The saddle of a small milling machine travels 170 mm across and carries the upright slide with the spindle, whose drive pushes with 500 N and whose tool, up to 157 mm below the middle of the saddle's rear carriages, meets 10 N. Seen from behind, and from the middle of the four rail carriages on its rear plane, these lie at 45 mm to each side, above and below, with M3 threads 20 mm apart across and 25 mm in height, and a ball nut's housing 47 mm to the left with M4 threads 12 × 30 mm apart. In front it takes two upright rails 15 mm wide, 160 long and 94 apart, centred 20 mm below the middle, and 30 mm behind their base the seat of a screw drive 58 mm wide that reaches from 82 mm above to 102 below; bellows that fold to 40 mm need their room before fixed ends that come within 113 mm of the middle. Yearly need: 30.

Two slides at right angles meet in this part, so it has to be stiff and true. I mill it from one block of 6061-T6, 132 × 190 × 45 mm, as a channel, and anodise it.

The 12 mm web carries the screw drive, and two ribs 30 mm high lift the rails to their level. The ribs also raise the section's second moment from 19,000 mm⁴ for the bare web to about 584,000 mm⁴. The channel is 60 mm wide and takes the 58 mm drive. Rail and screw seats are milled in one set-up, which keeps them parallel, and a 3 mm shoulder aligns the first rail.

The screws for the rear carriages go down deep bores in the ribs and clamp only 6.5 mm of metal, so short M3 screws serve. The rails later cover some of them, so the saddle goes on first.

At 66 mm half width, 47 mm remain for the folded bellows. Threads in the sides, rear and lower end hold covers, bellows and cable parts. The two M4 holes in the rear, for the cable arm, have only 8 mm of thread and a 9.4 mm core hole. That takes the 7 mm that their screws reach in, and leaves 2.6 mm of the web, enough for the drill's 1 mm point. With 10.5 mm of thread, as in the sides, the core hole would be 11.9 mm deep and leave 0.1 mm, and the point would break through into the seat of the screw drive.

The part in CadQuery (millimetres):

```python
"""Saddle. Rides on the X rails; a channel whose two ribs carry the Z rails.
Seen from behind, x points right from the saddle's middle; y points forward from the machine's rear wall, z up from the bench.
The brief's middle, that of the rear carriages, lies at (0, 162, 480), 9 above the block's half height."""

import cadquery as cq

BOTH = (-1, 1)
PITCH = {3: 0.5, 4: 0.7}
CLEAR = {3: 3.4, 4: 4.5}
CAP_HEAD = {3: (5.5, 2.5), 4: (7, 3)}  # ISO 4762: head, key
BEAM_PAD_Y = 116
AXIS_H = 22
NUT_H = 24
NUT_HOME = 20
THREAD_EXTRA = 44
RAIL_W = 15
RAIL_PITCH = 40
GUIDE_H = 16
GUIDE_GRIP = 6.5
XY_GUIDES = 45
Z_DOWN, Z_UP, Z_RAIL = 15, 35, 160
Z_TRAVEL = Z_DOWN + Z_UP
X_GAUGE, Z_GAUGE = 45, 47  # rails each side of the screw
PLATE_T, SLIDE_HALF = 12, 66
SLIDE_Z = 449
X_SCREW_Z, X_NUT_OFFSET, Z_NUT_OFFSET = 480, -47, -20
SADDLE_Y = BEAM_PAD_Y + AXIS_H + NUT_H
SADDLE_Z0 = 376
SADDLE_Z1 = 566
Z_RAIL_Z = 460
SLIDE_Y = SADDLE_Y + PLATE_T + AXIS_H + NUT_H
FLANGE_T = 2
TAB = 11
PLEAT_H = 10
X_BELLOWS_W = 128
Z_COVER_L = 156
Z_COVER_PITCH = 90
READER_Z = 462
SHOULDER_H = 3

top = SLIDE_Y - GUIDE_H
floor = SADDLE_Y + PLATE_T
Z_DRIVE_Z = SLIDE_Z + Z_NUT_OFFSET + Z_UP + NUT_HOME

# Workplanes facing out of the part, with their local axes in the order of their names
SHOULDER_TOP = cq.Workplane("ZX", origin=(0, top + SHOULDER_H, 0))
RIB_TOP = cq.Workplane("ZX", origin=(0, top, 0))
FLOOR = cq.Workplane("ZX", origin=(0, floor, 0))
BACK = cq.Workplane("XZ", origin=(0, SADDLE_Y, 0))
RIGHT = cq.Workplane("YZ", origin=(SLIDE_HALF, 0, 0))
LEFT = cq.Workplane("ZY", origin=(-SLIDE_HALF, 0, 0))
BOTTOM = cq.Workplane("YX", origin=(0, 0, SADDLE_Z0))


def block(x0, x1, y0, y1, z0, z1):
    return cq.Workplane("XY").box(x1 - x0, y1 - y0, z1 - z0, centered=False).translate((x0, y0, z0))


def tap(body, face, points, d, depth):
    """A thread, its core hole two pitches deeper; the M4 holes in the floor go right through the web."""
    return body.copyWorkplane(face).pushPoints(points).cboreHole(d - PITCH[d], d, depth, depth + 2 * PITCH[d])


def counterbore(body, points, d, grip):
    """A cap screw's hole through the saddle; the head bears at grip above the joint face."""
    sink = top + SHOULDER_H - SADDLE_Y - grip
    return body.copyWorkplane(SHOULDER_TOP).pushPoints(points).cboreHole(CLEAR[d], CAP_HEAD[d][0] + 1, sink)


GUIDE_HOLES = [(X_SCREW_Z + s * X_GAUGE + j * 12.5, t * XY_GUIDES + i * 10)
               for s in BOTH for t in BOTH for i in BOTH for j in BOTH]
HOUSING_HOLES = [(X_SCREW_Z + s * 15, X_NUT_OFFSET + t * 6) for s in BOTH for t in BOTH]
RAIL_COUNT = (Z_RAIL - 12) // RAIL_PITCH + 1
RAIL_HOLES = [(Z_RAIL_Z + (k - (RAIL_COUNT - 1) / 2) * RAIL_PITCH, s * Z_GAUGE) for s in BOTH for k in range(RAIL_COUNT)]
BRACKET_HOLES = [(Z_DRIVE_Z - z, s * 24.5) for s in BOTH for z in (-32, -58)]
END_HOLES = [(Z_DRIVE_Z - Z_TRAVEL - THREAD_EXTRA - 6, s * 23) for s in BOTH]
LIMIT_SWITCHES_Z = [Z_DRIVE_Z - z for z in (NUT_HOME - 11, NUT_HOME + Z_TRAVEL + 11)]
SWITCH_HOLES = [(z + s * 6, -14) for z in LIMIT_SWITCHES_Z for s in BOTH]
SADDLE_TAB_HOLES = [(SADDLE_Y + PLEAT_H / 2, X_SCREW_Z + 2 + s * (X_BELLOWS_W + TAB) / 2) for s in BOTH]
Z_BELLOWS_HOLES = [(SADDLE_Y + y, s * 58) for s in BOTH for y in (8, 34)]
Z_COVER_HOLES = [(SLIDE_Y - 22, SADDLE_Z0 - FLANGE_T + Z_COVER_L / 2 + s * Z_COVER_PITCH / 2) for s in BOTH]  # in both sides, for the covers' standoffs
READER_BRACKET_HOLES = [(SLIDE_Y - 26, READER_Z + s * 7) for s in BOTH]
UPPER_ANCHOR = (SADDLE_Z1 - 8, SLIDE_Y - 22)
X_ARM_HOLES = [(x, SADDLE_Z1 - 8) for x in (-26, 2)]
MOUNTS = [(190, 545), (184, 505), (184, 432)]  # saddle side, middle and foot

saddle = block(-SLIDE_HALF, SLIDE_HALF, SADDLE_Y, top, SADDLE_Z0, SADDLE_Z1)
saddle = saddle.cut(block(-30, 30, floor, top, SADDLE_Z0, SADDLE_Z1))

# The datum edge against which the first rail of a pair is set
saddle = saddle.union(block(Z_GAUGE + RAIL_W / 2, Z_GAUGE + 11, top, top + SHOULDER_H,
                            Z_RAIL_Z + 4 - Z_RAIL / 2, Z_RAIL_Z + Z_RAIL / 2 - 4))

saddle = counterbore(saddle, GUIDE_HOLES, 3, GUIDE_GRIP)
saddle = counterbore(saddle, HOUSING_HOLES, 4, 7.5)

saddle = tap(saddle, RIB_TOP, RAIL_HOLES, 3, 8)
saddle = tap(saddle, FLOOR, BRACKET_HOLES + END_HOLES, 4, PLATE_T + 2)
saddle = tap(saddle, FLOOR, SWITCH_HOLES, 3, 7)

saddle = tap(saddle, RIGHT, READER_BRACKET_HOLES, 4, 10.5)
saddle = tap(saddle, BACK, X_ARM_HOLES, 4, 8)  # shallower, to stay blind in the web behind the screw drive's seat
saddle = tap(saddle, LEFT, [UPPER_ANCHOR], 4, 10.5)

saddle = tap(saddle, RIGHT, SADDLE_TAB_HOLES, 4, 7.5)
saddle = tap(saddle, LEFT, [(z, y) for y, z in SADDLE_TAB_HOLES], 4, 7.5)
saddle = tap(saddle, BOTTOM, Z_BELLOWS_HOLES, 4, 7.5)

saddle = tap(saddle, RIGHT, MOUNTS + Z_COVER_HOLES, 3, 7)
saddle = tap(saddle, LEFT, [(z, y) for y, z in Z_COVER_HOLES], 3, 7)

saddle = (
    saddle.copyWorkplane(RIGHT)
    .pushPoints([(floor + 3.5, z) for z in LIMIT_SWITCHES_Z])
    .hole(5.5, SLIDE_HALF - 30)  # the switches' leads
)

result = saddle
```
